Datum: x from the middle, y back from the front face, z up from the underside; mm.
- Floor and four walls of a 120 V rack power unit; carries and earths its contents.
- Cover: 442 wide inside, underside z 43. M3 screws: sides y/z 114/22, 254/22; top x/y ±60/7, ±180/7, 0/361, ±110/361.
- Front, x/z: eight snap-in outlets for 1 mm panels, bodies 24.8 square, from -205.7/26 at 36.2 pitch; lamps below, z 5. Display 32×25 at 179/25.7; lamps 199.9/21.6, 199.9/16.4; a 65×32.5 overlay film, taped to the wall at 185.3/23.7, covers all three. Card opening 60×20 at 108.4/27.7.
- Front screws: M3 71.2/18.4, 145.6/37; 2.9 mm 72.6/24.6, 144.2/24.6; display 158/16, 158/33, 201/33.
- Rear, z 20: inlet 27.5×20, x 0; double-D 15.9/14.3, x -110, -75, -40; M4 earth screw, x 45.
- Sides: M4 bracket screws, y 55, 80, 288, 313; z 10, 34.
- Floor: 21 board screws, per board drawings; M4 earth stud -140/305.
- Plugs: 200 N push, 67 N pull. Cords: 150 N.
- 5,000 yearly.

The snap-in outlets settle the sheet at 1 mm, and I use DC01 steel throughout. At 5,000 a year a punched blank with six brake bends avoids a large die. All bends share a 0.8 mm inside radius, with reliefs at the corners.

The body is 441.4 mm wide, which leaves 0.3 mm a side inside the cover for powder and bend scatter. Front and rear walls turn in at the top as 11.5 mm lips. The cover screws into these lips, so a pushed plug meets a wall held along both edges.

Outlet cut-outs are 25.1 mm square, 0.3 mm over the bodies, and leave 11.1 mm webs between them. These webs must be tested under 200 N, first at the left-hand outlet, which has only 2.5 mm of wall outside it.

One millimetre of steel is too thin for an M3 thread, so the cover and card screws get extruded collars, 2.1 mm deep in all. Plain round holes take pressed-in standoffs, M4 nuts and the earth stud. Powder follows the pressing, with threads and earth points masked.

The part in FreeCAD (millimetres):

```python
"""Tray."""

import FreeCAD as App
import Part
from FreeCAD import Vector

WIDTH, DEPTH, HEIGHT = 444, 368, 44
SHEET = 1
BEND_R = 0.8
EDGE_BREAK = 0.2  # cut edges that a hand meets are brushed at the bench before the powder
COAT_GAP = 0.3  # between tray and cover sides, for the powder and the scatter of the bends
TRAY_X, TRAY_H = WIDTH / 2 - SHEET - COAT_GAP, HEIGHT - SHEET
INSET = SHEET + BEND_R + 0.5  # corner reliefs end this far inside the walls' outer faces
LIP, SIDE_H = 11.5, 41  # top lips and side walls under the cover
COLLAR_H = 1.1  # extruded and tapped M3
CLINCH_HOLE = 5.4
COVER_SCREWS = [(DEPTH / 2 + dy, HEIGHT / 2) for dy in (-70, 70)]  # y, z on each side
LIP_Y = 7  # flush screws tie the lips to the cover, against the push and pull of plugs
LIP_SCREWS = [(x, LIP_Y) for x in (-180, -60, 60, 180)] + [(x, DEPTH - LIP_Y) for x in (-110, 0, 110)]
BRACKET_SCREWS = [(y, z) for y in (55, 80) for z in (-12, 12)]  # from the front or rear face and mid-height, behind the outlets' terminals
BRACKET_SEATS = [(y, HEIGHT / 2 + z) for d, z in BRACKET_SCREWS for y in (d, DEPTH - d)]
OUTLET_PITCH, OUTLET_Z = 36.2, 26
OUTLET_XS = [-205.7 + i * OUTLET_PITCH for i in range(8)]
BASE = 24.8
OUTLET_CUT = BASE + 0.3
LAMP_HOLE = 2.4
LAMP_Z = 5
BAY_X, BAY_Z, BAY_W, BAY_H = 108.4, 27.7, 60, 20
PLATE_H = 25
PLATE_EAR = 6.4
PLATE_SCREWS = [(s * 37.2, s * (PLATE_H - PLATE_EAR) / 2) for s in (-1, 1)]
CARD_Z, GUIDE_X = 24.6, 35.8
GUIDE_SCREWS = [(BAY_X + s * GUIDE_X, CARD_Z) for s in (-1, 1)]
GUIDE_L = 113
WINDOW_X, WINDOW_Z, WINDOW_W, WINDOW_H = 179, 25.7, 30, 23
INPUT_LAMPS = [(199.9, 21.6), (199.9, 16.4)]
DIGITS_W, DIGITS_H = WINDOW_W + 2, WINDOW_H + 2  # the tape laps on the display's face and closes the gap round it
WALL_WINDOW, WALL_LAMP_D = (DIGITS_W + 0.5, DIGITS_H + 0.5), 4  # under the overlay
BOARD_HOLE = 3.2
STANDOFF_D = 4.2
POWER_BOARD = (0, 0, 138, 60), [(28, 12), (28, 38), (133, 5), (133, 55)]  # from its own corner
POWER_CORNERS = [(-200, 220), (-52, 220)]  # one board for each input
POWER_SCREWS = [(x0 + x, y0 + y) for x0, y0 in POWER_CORNERS for x, y in POWER_BOARD[1]]
RELAY_BOARD = (-208, 98, 60, 178), [(x, y) for x in (-202, 54) for y in (104, 172)] + [(-69, 138)]
CONTROL_BOARD = (BAY_X - 43, 108, BAY_X + 43, 190), [(x, y) for y in (SHEET + GUIDE_L, 184) for x, _ in GUIDE_SCREWS]
LAMP_BOARD = (-211, 3, 86, 22), [(x, 17) for x in (*[o + OUTLET_PITCH / 2 for o in OUTLET_XS[0:7:3]], 81)]
DISPLAY_BOARD = (153.5, -39, 217, -6), [(158, -16), (158, -33), (201, -33)]
REAR_Z, CORD_X, INLET_X, LUG_X, BREAKER_XS = 20, -110, 0, 45, (-75, -40)
INLET_W, INLET_H = 27.5, 20  # cut-out of the IEC 60320 C14 inlet
SNAP_D, SNAP_FLATS = 15.9, 14.3  # double-D hole of bushing and breakers
STUD_X = -140
STUD_Y = 305
STUD_D = 4

X, Y, Z = Vector(1, 0, 0), Vector(0, 1, 0), Vector(0, 0, 1)


def box(width, depth, height, x=0, y=0, z=0):
    """Box centred in x only."""
    return Part.makeBox(width, depth, height, Vector(x - width / 2, y, z))


def round_x_edges(shape, radius):
    """Round the four edges of a box that run along x."""
    return shape.makeFillet(radius, [e for e in shape.Edges if e.BoundBox.XLength > 1])


def round_side_bends(shape, radius):
    """Round the two bottom edges of a box that run along y."""
    middle = shape.BoundBox.Center.z
    return shape.makeFillet(
        radius,
        [e for e in shape.Edges if e.BoundBox.YLength > 1 and e.CenterOfMass.z < middle],
    )


# floor, front and rear walls, lips
tray = round_x_edges(box(2 * (TRAY_X - INSET), DEPTH, TRAY_H), BEND_R + SHEET)
tray = tray.cut(
    round_x_edges(box(WIDTH, DEPTH - 2 * SHEET, TRAY_H - 2 * SHEET, y=SHEET, z=SHEET), BEND_R)
)
tray = tray.cut(box(WIDTH, DEPTH - 2 * LIP, TRAY_H, y=LIP, z=TRAY_H / 2))

# side walls
side_walls = round_side_bends(box(2 * TRAY_X, DEPTH - 2 * INSET, SIDE_H, y=INSET), BEND_R + SHEET)
side_walls = side_walls.cut(
    round_side_bends(box(2 * (TRAY_X - SHEET), DEPTH, SIDE_H, z=SHEET), BEND_R)
)
tray = tray.fuse(side_walls)

for y in (0, DEPTH - SHEET):  # the walls' ends close the corners
    tray = tray.fuse(box(2 * TRAY_X, SHEET, TRAY_H - 2 * INSET, y=y, z=INSET))
tray = tray.removeSplitter()
tray = tray.makeChamfer(
    EDGE_BREAK,
    [e for e in tray.Edges if e.BoundBox.ZLength > 1 and abs(e.CenterOfMass.x) > TRAY_X - 0.01],
)

# front wall
cutouts = [(x, OUTLET_Z, OUTLET_CUT, OUTLET_CUT) for x in OUTLET_XS]
cutouts += [(BAY_X, BAY_Z, BAY_W, BAY_H), (WINDOW_X, WINDOW_Z, *WALL_WINDOW)]
holes = [(x, LAMP_Z, LAMP_HOLE) for x in OUTLET_XS]
holes += [(x, z, WALL_LAMP_D) for x, z in INPUT_LAMPS]
holes += [(x, z, BOARD_HOLE) for x, z in GUIDE_SCREWS]
holes += [(x, -z, STANDOFF_D) for x, z in DISPLAY_BOARD[1]]
tray = tray.cut(
    [box(w, SHEET, h, x=x, z=z - h / 2) for x, z, w, h in cutouts]
    + [Part.makeCylinder(d / 2, SHEET, Vector(x, 0, z), Y) for x, z, d in holes]
)

# rear wall
rear_y = DEPTH - SHEET
flats = box(WIDTH, SHEET, SNAP_FLATS, y=rear_y, z=REAR_Z - SNAP_FLATS / 2)
double_ds = [
    Part.makeCylinder(SNAP_D / 2, SHEET, Vector(x, rear_y, REAR_Z), Y).common(flats)
    for x in (CORD_X, *BREAKER_XS)
]
inlet = box(INLET_W, SHEET, INLET_H, x=INLET_X, y=rear_y, z=REAR_Z - INLET_H / 2)
lug = Part.makeCylinder(CLINCH_HOLE / 2, SHEET, Vector(LUG_X, rear_y, REAR_Z), Y)
tray = tray.cut(double_ds + [inlet, lug])

# floor
holes = [
    Part.makeCylinder(STANDOFF_D / 2, SHEET, Vector(x, y, 0))
    for x, y in POWER_SCREWS + RELAY_BOARD[1] + CONTROL_BOARD[1] + LAMP_BOARD[1]
]
holes.append(Part.makeCylinder(STUD_D / 2, SHEET, Vector(STUD_X, STUD_Y, 0)))  # on bare metal
tray = tray.cut(holes)

# clinch nuts in both side walls
tray = tray.cut(
    [Part.makeCylinder(CLINCH_HOLE / 2, WIDTH, Vector(-WIDTH / 2, y, z), X) for y, z in BRACKET_SEATS]
)

# M3 collars
collar = SHEET + COLLAR_H
seats = [(Vector(BAY_X + x, 0, BAY_Z + z), Y) for x, z in PLATE_SCREWS]
seats += [(Vector(-TRAY_X, y, z), X) for y, z in COVER_SCREWS]
seats += [(Vector(TRAY_X, y, z), -X) for y, z in COVER_SCREWS]
seats += [(Vector(x, y, TRAY_H), -Z) for x, y in LIP_SCREWS]
tray = tray.fuse([Part.makeCylinder((3 + SHEET) / 2, collar, seat, inward) for seat, inward in seats])
tray = tray.cut([Part.makeCylinder(3 / 2, collar, seat, inward) for seat, inward in seats])

result = tray.removeSplitter()
Part.show(result)
```
